- Closes the window in the side of a forearm cuff and guides a strap round the bar behind it. Used on the left and the right side.
- Datum: centre of the bar's rounded top, radius 1 mm. x points out of the cuff, z up.
- Strap: 20 mm wide. Its thickest part, a sewn lap of 3 mm, must pass between bar and keeper; allow 3.5 mm.
- Window: 21.2 mm long, narrowed to 20.2 mm by small nibs at its ends, from z −3.5 to z 6.2.
- Bonding face in the window: a slope from (3.2, 3.2) to (4.6, 6.0).
- A round mound of radius 4.5 mm, centred at z 8.8 and half way along, dips into the window from above.
- Load: the strap's end pushed through by hand, and knocks from outside.
- Sweat, rain and soap.
- 200 a year.

The strap has to find its own way round the bar, so the back is hollowed to an arc of 4.5 mm about the bar's centre. That keeps 3.5 mm open on the outer side of the turn, and a 3 mm lap slides through without catching.

Above the arc a flat matches the cuff's slope and takes the adhesive. The piece is 20 mm long, which leaves 0.1 mm at each nib, so the nibs centre it while the bond sets. A scallop of radius 4.7 mm clears the mound by 0.2 mm.

The outside swells to 3.7 mm thick at the height of the bar's centre and thins to 1.5 mm at the lower edge. The piece is symmetrical end to end, so it serves both sides. It is sintered in PA12 and dyed: 200 a year, rescaled for each wearer, would never pay for a mould.

The part in build123d (millimetres):

```python
"""Strap keeper. Fills the cuff's window and covers the strap's turn. One piece serves both sides.

The origin is the cuff's, not the bar's: the centre of the bar's rounded top lies at x 23.4, z -2.2, and y = 0 is half way along the piece.
"""

import math
from build123d import *

CUFF_LUG_X = (22.4, 25.7)
CUFF_R = CUFF_LUG_X[0]
STRAP_W = 20
HOOK_TAB_T = 2
STRAP_SLOT = 3.5
BAR_T = HOOK_TAB_T
BAR_Z = -2.2
KEEPER_Z, KEEPER_OUT, KEEPER_PLAY = (-5.5, 3.8), 31.6, 0.4
KEEPER_X = CUFF_R + BAR_T + STRAP_SLOT
GUIDE_ANGLE = 45
KEEPER_SEAT_X = 28  # the top of the slope on which it is bonded
MOUND_R = 4.5
MOUND_Z = 6.6
FAR = 60  # reach of a cut that runs right through


def polar(r, angle):
    return r * math.cos(math.radians(angle)), r * math.sin(math.radians(angle))


def bore(a, b, d):
    a, b = Vector(a), Vector(b)
    return Solid.make_cylinder(d / 2, (b - a).length, Plane(a, z_dir=b - a))


def keeper_seat():
    """Top and foot of the slope on which a keeper is bonded, as x and z."""
    return Vector(KEEPER_SEAT_X, KEEPER_Z[1]), Vector(CUFF_R + BAR_T / 2, BAR_Z) + polar(BAR_T / 2 + STRAP_SLOT, GUIDE_ANGLE)


low, (top, foot) = KEEPER_Z[0], keeper_seat()
with BuildPart() as keeper:
    with BuildSketch(Plane.XZ):
        with BuildLine():
            Line(top, foot)
            RadiusArc(foot, (KEEPER_X, BAR_Z), BAR_T / 2 + STRAP_SLOT)
            Polyline((KEEPER_X, BAR_Z), (KEEPER_X, low), (29.4, low))
            Spline((29.4, low), (KEEPER_OUT, -2), (30.6, 1.6), top)
        make_face()
    extrude(amount=STRAP_W / 2, both=True)
    add(bore((0, 0, MOUND_Z), (FAR, 0, MOUND_Z), 2 * MOUND_R + KEEPER_PLAY), mode=Mode.SUBTRACT)

result = keeper.part
```
